Each end of a flat spring in a vibratory feeder is clamped against a slanted block by one M5 screw. The part wanted goes under the screw's head.

- The spring is 20 mm wide and 1.5 mm thick, and leans 20° from upright. It ends 10.25 mm past the screw's axis, on the plate's side.
- The screw's axis crosses the middle of its thickness 9.9 mm above a flat drive plate, measured square to that plate.
- The spring must start to bend exactly 6.5 mm from the screw's axis, on the side away from the plate. This sets the feeder's frequency.
- The part lies on the spring's face that looks away from the plate, and must not turn when the screw is tightened.
- The spring pushes sideways with up to 175 N, 16.5 mm from the clamped edge, reversing about 100 times a second.
- Dry indoor air. Twelve in each machine, 120 a year.

One straight edge has to end the spring's free length, so the clamp is a small rectangle with its hole off centre: 6.5 mm from that edge and 10.8 mm from the other. The longer side reaches down to the drive plate: along the clamp's face the plate is (9.9 mm + 0.75 mm x sin 20°) / cos 20° = 10.8 mm from the axis. If the screw tries to turn the clamp, that edge meets the plate and keeps it square. The hole lets the clamp slide 0.25 mm on the screw, so it must be pressed down onto the plate while the screw is tightened. The bending edge then lies 6.5 mm from the axis at every screw, as asked. A longer side of only 10.7 mm would let it down to 6.4 mm at both ends of the spring, which adds 0.2 mm to the free 33 mm and lowers the frequency by about 1%.

It is as wide as the spring, 20 mm, so the whole width is held. At the clamped edge the load is 175 N x 16.5 mm = 2.9 N m. Pressed toward the block, the spring rocks on that edge: over the 6.5 mm to the screw, that asks for about 440 N of clamping. Pulled away from the block, it rocks on its end, 10.25 mm past the screw, and asks for more: 175 N x 33.25 mm / 10.25 mm = about 570 N. An M5 screw gives that easily. I choose 4 mm of S235, zinc plated.

At 120 a year, laser cutting makes outline and 5.5 mm hole in one step, and tumbling rounds the edges that bear on the spring.

The model, in OpenSCAD:

```openscad
// Leaf clamp. One edge ends the leaf's free length; the other lies along the drive's plate, which keeps it square.

$fn = 96;
eps = 0.01;

CLEAR = 5.5;  // M5 clearance
LEAF_W = 20;
CLAMP_Y = [-10.8, 6.5];  // pressed down onto the plate, it ends the free length 6.5 from the screw
CLAMP_T = 4;

// A rectangle with round corners, between two z values.
module slab(width, depth, radius, z, at = [0, 0]) {
    translate([at[0], at[1], z[0]])
        linear_extrude(height = z[1] - z[0])
            offset(r = radius)
                square([width - 2 * radius, depth - 2 * radius], center = true);
}

difference() {
    slab(LEAF_W, CLAMP_Y[1] - CLAMP_Y[0], 1, [0, CLAMP_T], [0, (CLAMP_Y[0] + CLAMP_Y[1]) / 2]);
    translate([0, 0, -eps])
        cylinder(d = CLEAR, h = CLAMP_T + 2 * eps);
}
```
